The reach carriage has two upright cheeks of 20 mm plate, their inner faces 703 mm apart. Each has a roller on its outer side near the rear end. Something must tie the cheeks together there.

Heights are measured down from the cheeks' top edge. A 2 mm cover lies flush with that edge, so the tie starts at 2 mm. Hoses, cables and a cylinder pass underneath and need everything lower than 85 mm. Lengthwise there is room from the roller's centre to the cheek's end, 50 mm behind it.

At full load the worse roller pushes with 18 kN, upright, 32 mm outside the middle of its cheek, and so tries to twist the cheek. Twenty a year.

The roller's offset twists the cheek with 18 kN × 32 mm = 576 N·m, and the tie must take that as bending in its own plane. An upright plate does this best, because its whole height works.

I cut it from 8 mm S355, 703 mm long and 78 high. It runs from the cover's underside to 80 mm below the cheeks' edge, so the lines keep their room. Its section modulus is 8 × 78² / 6 = 8,100 mm³, which gives 71 MPa even if it carries the twist alone.

It is a plain rectangle. The full height reaches both cheeks, where the moment enters, so cutting the corners away would weaken it in the wrong place.

CAD program (build123d, mm):

```python
"""Tail plate, from the middle between the cheeks; y runs upward, and the cheeks' top edge lies at y = 205."""

import math
from build123d import *

SKIN = 2
WEB = 8
SIDE = 10
CHEEK = 20
CHANNEL_H = 40
ROLLER_GAP = 8.5
LEAD_IN = 0.5
PIN = 20
BIG_PIN = 25
BASE_Y = 430
INNER_Y = BASE_Y - SIDE
REACH_CHEEK_Y = INNER_Y - CHANNEL_H - ROLLER_GAP - CHEEK
REACH_TOP = 205
CUT = Mode.SUBTRACT


def outline(*corners, mode=Mode.ADD):
    """A polygon in the open sketch; a third number rounds that corner."""
    face = Face(Wire.make_polygon([c[:2] for c in corners]))
    for x, y, *radius in corners:
        if radius:
            face = face.fillet_2d(radius[0], [min(face.vertices(), key=lambda v: math.hypot(v.X - x, v.Y - y))])
    add(face, mode=mode)


def discs(points, d, mode=Mode.ADD):
    with Locations(*points):
        Circle(d / 2, mode=mode)


def holes(points, d):
    discs(points, d, CUT)


def window(at, w, h, r):
    with Locations(at):
        RectangleRounded(w, h, r, mode=CUT)


def lead_in(part, *diameters, size=LEAD_IN):
    """Chamfers both mouths of the holes that take a pin or a bush."""
    mouths = [e for e in part.edges().filter_by(GeomType.CIRCLE) if e.is_closed and any(abs(2 * e.radius - d) < 1e-6 for d in diameters)]
    if mouths:
        chamfer(mouths, size)


def plate(thickness, corners, *hole_sets, windows=(), fits=(PIN, BIG_PIN)):
    """A flat piece from its outline, sets of (points, diameter), and windows (place, width, height, radius)."""
    with BuildPart() as flat:
        with BuildSketch():
            outline(*corners)
            for points, d in hole_sets:
                holes(points, d)
            for opening in windows:
                window(*opening)
        extrude(amount=thickness)
        lead_in(flat, *fits)
    return flat.part


def rectangle(x0, x1, y0, y1, *radius):
    return [(x0, y0, *radius), (x1, y0, *radius), (x1, y1, *radius), (x0, y1, *radius)]


result = plate(WEB, rectangle(-REACH_CHEEK_Y, REACH_CHEEK_Y, 125, REACH_TOP - SKIN))
```
